A service technician in gloves lifts an oily filter element out of a turbine gearbox by two wire handles. The bare wire is only 3.2 mm thick, so each handle needs a softer, thicker hold: two per element, 3,000 a year.

It covers the handle's bow, an arc of 84 mm radius through 80°, which spans 108 mm. The wire is a single piece, and the only way onto the bow is from a wire end, past two bends of 6.5 mm radius. Once there, it must not slip or turn freely.

Each handle is pulled with up to 150 N, spread along the bow. When the handle is folded in, your part rests against the rim of the element's top cap and stops the handle there, with the wire's centre line 3.5 mm from the rim at mid-bow. It then stays in ISO VG 320 oil at -20 to +90 °C for six months.

Hose suits this better than a moulded grip: it needs no mould, and it is flexible enough to be pushed round the two bends. I cut it from NBR, which stands the oil, in lengths of 84 × 80 × π / 180 = 117 mm to cover the whole arc. The wire then holds it in the curve.

The bore is 2.8 mm on a 3.2 mm wire. The hose is stretched by about 14% and grips by itself, so no glue is needed.

The outside is 7 mm, which the stretch brings to √(7² − 2.8² + 3.2²) = 7.2 mm. That puts the surface 3.6 mm from the wire's centre, so the folded handle stops against the cap within about 0.1 mm of its place, and rubber rather than wire meets the rim. It also more than doubles the width under the fingers. With 150 N over the 108 mm span, the pressure is 150 / (7.2 × 108) = 0.19 MPa, against 0.43 MPa on bare wire.

The model, in FreeCAD:

```python
"""Grip."""

from math import cos, radians, sin, tan

import FreeCAD as App
import Part
from FreeCAD import Vector

LEG_Y = 62
LEG_H = 134
BOW_R, BOW_ANGLE, BOW_TILT = 84, 40, 10
GRIP_D = 7
GRIP_BORE = 2.8  # stretched over the wire
BOW_PLANE = App.Placement(Vector(0, 0, LEG_H), App.Rotation(Vector(0, 1, 0), -BOW_TILT))


def bow():
    """The arc under the grip, which follows the top cap's rim when the handle is folded in."""
    a = radians(BOW_ANGLE)
    y = BOW_R * sin(a)
    x = (LEG_Y - y) * tan(a)
    return Part.Arc(*[BOW_PLANE.multVec(Vector(*p)) for p in ((x, -y, 0), (x + BOW_R * (1 - cos(a)), 0, 0), (x, y, 0))]).toShape()


path = bow()
start = path.valueAt(path.FirstParameter)
direction = path.tangentAt(path.FirstParameter)


def disc(diameter):
    return Part.Face(Part.Wire(Part.makeCircle(diameter / 2, start, direction)))


profile = disc(GRIP_D).cut(disc(GRIP_BORE)).Faces[0]
grip = profile.revolve(path.Curve.Center, path.Curve.Axis, 2 * BOW_ANGLE)

result = grip
Part.show(result)
```
